A small worm gearmotor opens and shuts the gripper's two fingers through a pair of links. We need the crank between them, one per vehicle, 300 a year.

Heights are from the motor's mounting face. The shaft is 6 mm, 14 long, with a flat (5.5 across) from 3 mm up. The motor's fixing screws have heads up to 3.7 mm high, the nearest centred 12 mm from the shaft. The links' undersides run at 9 mm. The links are 3.8 thick and 10 wide, with 4 mm eyes 83 mm apart. The case's lid is at 17 mm.

The fingers slide on one line through the shaft, in opposite directions. Their pins stand 81 mm from the shaft when shut and 101 mm when open, and a quarter turn must do it. The fingers carry the pod by form, so its weight never reaches the crank. The motor gives 1 N m at its peak. It works in a clean room, inside a closed case.

Open, link and crank lie in line: 101 − 83 = 18 mm, so the link pins sit at 18 mm radius. Shut, they stand square to the fingers' line, and √(83² − 18²) gives the 81 mm asked. Two pins opposite each other move both fingers alike, and their forces cancel on the motor's shaft.

I make it a round disc and not a two-armed lever, because it can then be turned from 6061-T6 bar, leaving only three small threads to add. The load allows aluminium: 1 N m / (2 × 0.018 m) = 28 N in each link at the start of opening. That is the least, as the lever shrinks toward the open end. If one finger jams 10° before it, the lever is 3.8 mm and that link takes all the torque: 1 N m / 0.0038 m = 263 N. The link's middle runs 4 mm above the middle of its pin's 4 mm of thread, so the pin presses the aluminium with up to (263 / 4 + 6 × 263 × 4 / 4²) / 3 = 153 MPa, and 6061-T6 yields at 240 MPa or more. Only 0.3 mm of travel is left there. The load would climb further in it, so the fingers must meet no stop before link and crank are in line.

The disc is 46 mm across and 4.5 thick. Its underside at 4.5 mm clears the motor's screw heads by 0.8 mm, and its top at 9 mm carries the links. The M3 threads for their pins go right through.

The 16 mm hub rises to 15 mm, under the lid. It holds an M3 set screw for the shaft's flat, above the disc. The links pass it with more than 4 mm to spare.

The part in FreeCAD (millimetres):

```python
"""Grip crank."""

import FreeCAD as App
import Part
from FreeCAD import Vector

X = Vector(1, 0, 0)
BASE_T = 8
FINGER_TOP = 42
GRIP_CRANK = 18
WORM_BOX_H = 25  # gearbox height


def make_grip_crank():
    """About its motor's shaft, whose flat faces +x."""
    face = FINGER_TOP - BASE_T - WORM_BOX_H
    disc = Part.makeCylinder(GRIP_CRANK + 5, 4.5, Vector(0, 0, face - 4.5))
    hub = Part.makeCylinder(8, 4.5 + 6, Vector(0, 0, face - 4.5))
    body = disc.fuse(hub).removeSplitter()

    bores = [
        Part.makeCylinder(3, face + 8),
        Part.makeCylinder(3 / 2, 8 + 1, Vector(0, 0, face + 3), X),
    ]
    for x in (-GRIP_CRANK, GRIP_CRANK):
        bores.append(Part.makeCylinder(3 / 2, face + 1, Vector(x, 0, 0)))
    for bore in bores:
        body = body.cut(bore)
    return body.removeSplitter()


result = make_grip_crank()
Part.show(result)
```
